Design the gloved hand for a small toy astronaut. It is red and the arm is white, so it is a separate piece, cemented on.

- Wrist: a round socket 1.9 mm in diameter and 2.9 mm deep, in the flat end of an arm 3.8 mm across.
- The hand should read as a closed grip, and the same piece must serve left and right.
- It hangs free below the wrist; nothing else is near it.
- Children will tug at it, and it must have no sharp edges.
- Number needed: 200,000 a year.

At this size fingers would be lost, so the hand is a thick ring: 5.6 mm across, 3.8 mm wide, with a 1.8 mm hole that reads as a grip. It is symmetrical, so one piece does for both sides. The outer edges are rounded to 1.3 mm.

The ring is cut flat where it meets the wrist, which gives the peg a shoulder to seat on. The peg is 1.8 mm in diameter, leaving 0.05 mm all round for cement, and 2.6 mm long, so it stops short of the socket's bottom and the shoulder closes first. Its tip has a 0.3 mm chamfer.

ABS bonds well with solvent cement. Ring, hole and peg all open in one direction, so the tool is a simple two-plate one. The gate is on the peg's end, where the arm hides its mark.

The part in build123d (millimetres):

```python
"""Figure hand. A ring grip, cemented into the wrist; its peg rises from z = 0."""

from build123d import *

UP = (Align.CENTER, Align.CENTER, Align.MIN)
HAND_PEG = (1.8, 2.6)
HAND_D, HAND_W, HAND_HOLE = 5.6, 3.8, 1.8

with BuildPart() as part:
    with Locations(Location((0, 0, 0.4 - HAND_D / 2), (90, 0, 0))):
        Cylinder(HAND_D / 2, HAND_W)
        fillet(part.edges().filter_by(GeomType.CIRCLE), 1.3)
        Cylinder(HAND_HOLE / 2, HAND_W, mode=Mode.SUBTRACT)
    split(bisect_by=Plane.XY, keep=Keep.BOTTOM)
    Cylinder(HAND_PEG[0] / 2, HAND_PEG[1], align=UP)
    chamfer(part.edges().group_by(Axis.Z)[-1], 0.3)

result = part.part
```
